A preloaded spring brings each of a forklift valve's three spools back to neutral. It stands between two seats. Whichever way the spool moves, it carries one seat along while the other stays. One design should serve at both ends: 18,000 a year.

- Room: 25.5 mm across and 23 mm long, between a plate with a 16.4 mm hole and a shoulder with a 19 mm hole.
- Spring: 24.4 mm outside, 19.6 mm inside; 108 N at 20 mm long, 184 N at 14 mm.
- The spool's 16 mm end pushes one seat. A screw in that end pulls the other; it has an 8 mm shoulder, 10 mm long, and a 13 mm head.
- The seats must stop the spool after 6 mm either way. A rough driver then puts 1,000 N through them.

Two seats that meet can be the stop in both directions, so each takes half of what the stroke leaves: (23 − 6) / 2 = 8.5 mm. That gives a hat shape. The 1.5 mm brim carries the spring and leaves it its 20 mm. The 19 mm crown guides it from inside.

The crown is hollow, 16.5 mm wide, so it takes in either the spool's end or the screw's head, and the same part fits both places. Its floor is 2 mm thick. Two floors and the 6 mm stroke make up the screw's 10 mm shoulder, which passes through an 8.3 mm hole.

At the stop, the screw's head presses on the floor inside the crown's wall. Even if one floor took all 1,000 N and the thin wall didn't stiffen it, bending would be about 1,000 × 1.75 / (2π) / (4.1 × 2² / 6) = 100 MPa. Free-cutting steel 11SMnPb30 bears that easily, and it turns fast from bar, which counts at 18,000 a year.

The model, in CadQuery:

```python
"""Spring seat."""

import cadquery as cq

STROKE = 6
PACK, SEAT_D, SEAT_FLANGE, SEAT_FLOOR = 23, 24.6, 1.5, 2  # centring spring pack
SEAT_L = (PACK - STROKE) / 2

result = (
    cq.Workplane("XY")
    .circle(SEAT_D / 2)
    .extrude(SEAT_FLANGE)
    .faces(">Z")
    .workplane()
    .circle(9.5)
    .extrude(SEAT_L - SEAT_FLANGE)
    .faces("<Z")
    .workplane()
    .cboreHole(8.3, 16.5, SEAT_L - SEAT_FLOOR)
)
```
